A needle valve on an oven's front panel meters gas between a chamber line and a hose connection. Distances are from the back of the panel, which is 1.5 mm thick with a 14.3 mm hole. The stem has an M8 x 0.75 thread 8 mm long, lifts 6 mm, and closes with a cone on a 4 mm edge 22 mm behind; when shut, its thread lies 3 to 11 mm behind. A 10 mm packing stack starts 3 mm in front and is pressed by an M14 x 1 nut, which shares its thread with a 2.5 mm panel nut. The line arrives from behind: 6.35 mm tube with a 7/16-24 compression nut and 60° cone. A 6.35 mm link tube enters from one side, 18 mm behind, ending 5 mm from the axis. Passages are 3.5 mm or wider, leak-tight at 1 mbar; 1,000 a year.

Seat, stem thread and packing bore must share one axis, or the cone leaks on one side. They are therefore all cut from the front in a single chucking, in free-cutting brass, which also takes solder for the link tube.

The body starts as 19 mm hexagon bar. The 26 mm long hexagon bears on the panel's back, takes a spanner and gives the side socket a flat to enter. The M14 x 1 neck is 12 mm long, enough for the panel nut and the packing nut, with a plain root that centres it in the panel.

From the front, the bores step down from 10 mm for the packing to the M8 thread, then 7.25 mm, then 4 mm. The last step is the seat. The M8 thread runs to 12.5 mm behind the panel, 1.5 mm past the shut stem's thread.

The side socket is 4.5 mm deep and meets the bore through a 4 mm drilling. The rear port has 12 mm of thread, the cone, and a socket 8 mm deep.

The part in build123d (millimetres):

```python
"""Valve body."""

from math import ceil, radians, tan
from build123d import *

SOCKET_D = 6.45
ORIFICE = 4
PORT_D, PORT_PITCH, PORT_L, PORT_DEPTH, PORT_MOUTH = 11.11, 1.058, 12, 8, 8  # 1/4 inch compression port, 7/16-24
PORT_CONE = (PORT_MOUTH - SOCKET_D) / 2 / tan(radians(30))
BODY_HEX, BODY_L, SEAT_Z, SIDE_Z, SIDE_FLOOR = 19, 26, -22, -18, 5
NECK_D = 14
NECK_PITCH = 1
NECK_L = 12
STEM_THREAD = 8
STEM_PITCH = 0.75
STEM_THREAD_L = 8
TURNS = 8
GLAND_D = 10
GLAND_Z = 3
THREAD_TOP = GLAND_Z - TURNS * STEM_PITCH
BODY_TAP = THREAD_TOP - STEM_THREAD_L - 2 * STEM_PITCH
SUB = Mode.SUBTRACT


def rear(x, z, y):
    return Pos(x, y, z) * Rot(-90, 0, 0)


def rod(d, z0, z1, mode=Mode.ADD):
    with Locations((0, 0, (z0 + z1) / 2)):
        Cylinder(d / 2, abs(z1 - z0), mode=mode)


def hexagon(flats, z0, z1):
    with BuildSketch(Plane.XY.offset(z0)) as section:
        RegularPolygon(flats / 2, 6, major_radius=False)
    extrude(section.sketch, z1 - z0)


def turned(*points, mode=Mode.ADD):
    """Revolves an outline of (radius, z)."""
    with BuildSketch(Plane.XZ) as section:
        Polygon(*points, align=None)
    revolve(section.sketch.faces(), Axis.Z, mode=mode)


def relief(d, pitch):
    """Diameter and width of a thread's relief groove."""
    return round(d - 1.4 * pitch, 1), ceil(15 * pitch) / 10


def thread(d, pitch, root, tip, relieved=True):
    """A male thread, chamfered at its tip; at its root it is relieved, or runs out."""
    way = 1 if tip > root else -1
    neck, width = relief(d, pitch)
    start = [(neck / 2, root), (neck / 2, root + way * width), (d / 2, root + way * width)] if relieved else [(d / 2, root)]
    turned((0, root), *start, (d / 2, tip - way * 0.6 * pitch), (d / 2 - 0.6 * pitch, tip), (0, tip))


def tube_port(root, way):
    tip = root + way * PORT_L
    thread(PORT_D, PORT_PITCH, root, tip)
    turned((0, tip), (PORT_MOUTH / 2, tip), (SOCKET_D / 2, tip - way * PORT_CONE),
           (SOCKET_D / 2, tip - way * PORT_DEPTH), (0, tip - way * PORT_DEPTH), mode=SUB)


def side_port():
    """The socket for the link tube, toward +y."""
    with BuildPart(mode=Mode.PRIVATE) as drill:
        rod(ORIFICE, 0, BODY_HEX)
        turned((0, SIDE_FLOOR - 0.3 * SOCKET_D), (SOCKET_D / 2, SIDE_FLOOR), (SOCKET_D / 2, BODY_HEX), (0, BODY_HEX))
    add(rear(0, SIDE_Z, 0) * drill.part, mode=SUB)


with BuildPart() as body:
    hexagon(BODY_HEX, -BODY_L, 0)
    thread(NECK_D, NECK_PITCH, 0, NECK_L, relieved=False)  # its plain root centres it in the panel
    tube_port(-BODY_L, -1)
    for d, floor in ((GLAND_D, GLAND_Z), (STEM_THREAD, BODY_TAP), (STEM_THREAD - STEM_PITCH, SEAT_Z), (ORIFICE, -BODY_L - PORT_L)):
        rod(d, floor, NECK_L, SUB)
    side_port()

result = body.part
```
